A pool cleaner's pump lifts water straight up through a round tube. Design its impeller.

Datum: the upper end of the motor shaft, which points up.
- Duty: 17 m³/h against 0.1 bar at 2,800 rpm, anticlockwise seen from above.
- Motor: 0.3 N m rated, 0.6 N m peak.
- Shaft: 8 mm in diameter, with a flat that leaves 7 mm over the top 20 mm, and an M3 thread in its end.
- Tube: 77.6 mm bore round the blades. Fine sand gets through the filter at times and must not jam them.
- Below: a seal housing of 28 mm diameter ends 35.5 mm under the datum. Above, 50 mm are free.
- Permanently in chlorinated water.
- 30,000 a year.

Much flow and little pressure call for an axial wheel. Four blades of 74 mm diameter rise 7 mm over a chord that grows with the radius, which gives a pitch of about 37 mm per turn nearly everywhere. Without slip that moves 0.037 × 46.7 × 0.0041 m² = 7.1 l/s, or 26 m³/h. The duty of 17 leaves a third for slip; a test must confirm it.

The tip gap is 1.8 mm, so sand passes, at some loss of efficiency.

Each blade carries about 10 N, which bends its root by roughly 20 MPa. Blades 2.5 mm thick at the root and 1.6 mm at the tip, measured along the shaft, are ample in nylon with 30% glass.

Seen from above, a blade covers 60° to 75° of its 90°. None overlaps the next, so the impeller is injection moulded in two halves without slides. The bore has a flat for the torque, and a 2.5 mm cap on the shaft's end takes the screw.

The model, in build123d:

```python
"""Impeller. Its foot is at z = 0, 19 mm under the datum; PUMP_SHAFT_TOP and IMPELLER_Z are heights over the pool's floor."""

import math
from build123d import *

DRAFT = 1
SLIGHT = 0.7  # draft of the hub's outside, in degrees
PUMP_SHAFT_TOP = 177
IMPELLER_Z, IMPELLER_R, BLADES, BLADE_RISE = 158, 37, 4, 7


def tan(degrees):
    return math.tan(math.radians(degrees))


def oblong(w, h, r=0, at=(0, 0)):
    return [(at[0] + a * w / 2, at[1] + b * h / 2, r) for a, b in ((1, -1), (1, 1), (-1, 1), (-1, -1))]


def outline(corners, inset=0):
    """A closed outline through corners (u, v, radius), moved inward by inset."""
    points = [Vector(c[0], c[1]) for c in corners]
    sense = math.copysign(1, sum(a.cross(b).Z for a, b in zip(points, points[1:] + points[:1])))
    bends = []
    for k, corner in enumerate(corners):
        come, go = (points[k] - points[k - 1]).normalized(), (points[(k + 1) % len(points)] - points[k]).normalized()
        turn = math.atan2(come.cross(go).Z, come.dot(go))
        inward = Vector(-(come + go).Y, (come + go).X).normalized() * sense
        tip, convex = points[k] + inward * (inset / math.cos(turn / 2)), math.copysign(1, turn * sense)
        r = max(corner[2] - inset * convex, 0.3) if len(corner) > 2 and corner[2] else 0
        reach = r * math.tan(abs(turn) / 2)
        bends.append((tip - come * reach, tip + inward * (convex * r * (1 / math.cos(turn / 2) - 1)), tip + go * reach, r))
    edges = []
    for (a, b, c, r), following in zip(bends, bends[1:] + bends[:1]):
        edges += ([Edge.make_three_point_arc(a, b, c)] if r else []) + [Edge.make_line(c, following[0])]
    return Wire(edges)


def pad(corners, start, end, on=Plane.XY, draft=DRAFT, inset=0, edge=0):
    """An outline extruded from start to end, narrowing by the draft, its far edge rounded."""
    if draft:
        solid = Solid.make_loft([on.offset(start) * outline(corners, inset), on.offset(end) * outline(corners, inset + abs(end - start) * tan(draft))], ruled=True)
    else:
        solid = Solid.extrude(Face(on.offset(start) * outline(corners, inset)), on.z_dir * (end - start))
    if edge:
        solid = solid.fillet(edge, solid.faces().sort_by(Axis(on.origin, on.z_dir))[-1 if end > start else 0].edges())
    return solid


def turned(profile, at=(0, 0), on=Plane.XY):
    """A profile of (radius, height, corner radius) revolved about the normal of the plane."""
    return Pos(on.from_local_coords(at)) * Location(Plane((0, 0, 0), on.x_dir, on.z_dir)) * Solid.revolve(Face(Plane.XZ * outline(profile)), 360, Axis.Z)


def post(d, at, start, end, on=Plane.XY, draft=SLIGHT, lead=0):
    """A round boss, pin or core of diameter d at its start; lead chamfers its end, or, if negative, flares its start."""
    r, way = d / 2 - abs(end - start) * tan(draft), math.copysign(1, end - start)
    foot = [(d / 2 - lead, start), (d / 2, start - lead * way)] if lead < 0 else [(d / 2, start)]
    tip = [(r, end - lead * way), (r - lead, end)] if lead > 0 else [(r, end)]
    return turned([(0, start), *foot, *tip, (0, end)], at, on)


def ring_of(solid, count, start=0):
    return [solid.rotate(Axis.Z, start + 360 * k / count) for k in range(count)]


def join(*solids):
    add(list(solids))


def cut(*solids):
    add(list(solids), mode=Mode.SUBTRACT)


def hole(d, at, start, end, on=Plane.XY):
    return post(d, at, start, end, on, draft=0)


def flatted(d, flat, start, end, draft=0.6):
    """A round seat with one flat, toward +x; it has these sizes at its end, and widens toward its start."""
    lean = abs(end - start) * tan(draft)
    return post(d + 2 * lean, (0, 0), start, end, draft=draft) & pad(oblong(2 * d, 2 * d, at=(flat - 1.5 * d + lean, 0)), start, end, draft=draft)


def blade(drop=0):
    """One blade of the impeller; with drop, the wedge that lies under its middle."""
    def section(r, chord, thick):
        half = chord / 2 - 0.05 * bool(drop)
        low, high = (r, half, 10 - BLADE_RISE / 2), (r, -half, 10 + BLADE_RISE / 2)
        offsets = ((low, -thick), (high, -thick), (high, thick), (low, thick)) if not drop else ((low, -drop), (high, -drop), (high, 0), (low, 0))
        return Wire.make_polygon([(x, y, z + dz) for (x, y, z), dz in offsets])
    return Solid.make_loft([section(4.5, 7.6, 1.3), section(IMPELLER_R + 1, 44, 0.8)], ruled=True)


top = PUMP_SHAFT_TOP - IMPELLER_Z
with BuildPart() as impeller:
    # under each blade the hub widens upward, beside and above it downward, as the mould's halves part
    under = ring_of(blade(60), BLADES)
    join(*ring_of(blade() & hole(2 * IMPELLER_R, (0, 0), -5, 30), BLADES), post(13.4, (0, 0), 0, top, draft=-SLIGHT), post(14.6, (0, 0), 0, top + 2.5, lead=1) - under)
    cut(flatted(8.05, 7.05, -1, top), hole(3.4, (0, 0), 0, 30))

result = impeller.part
```
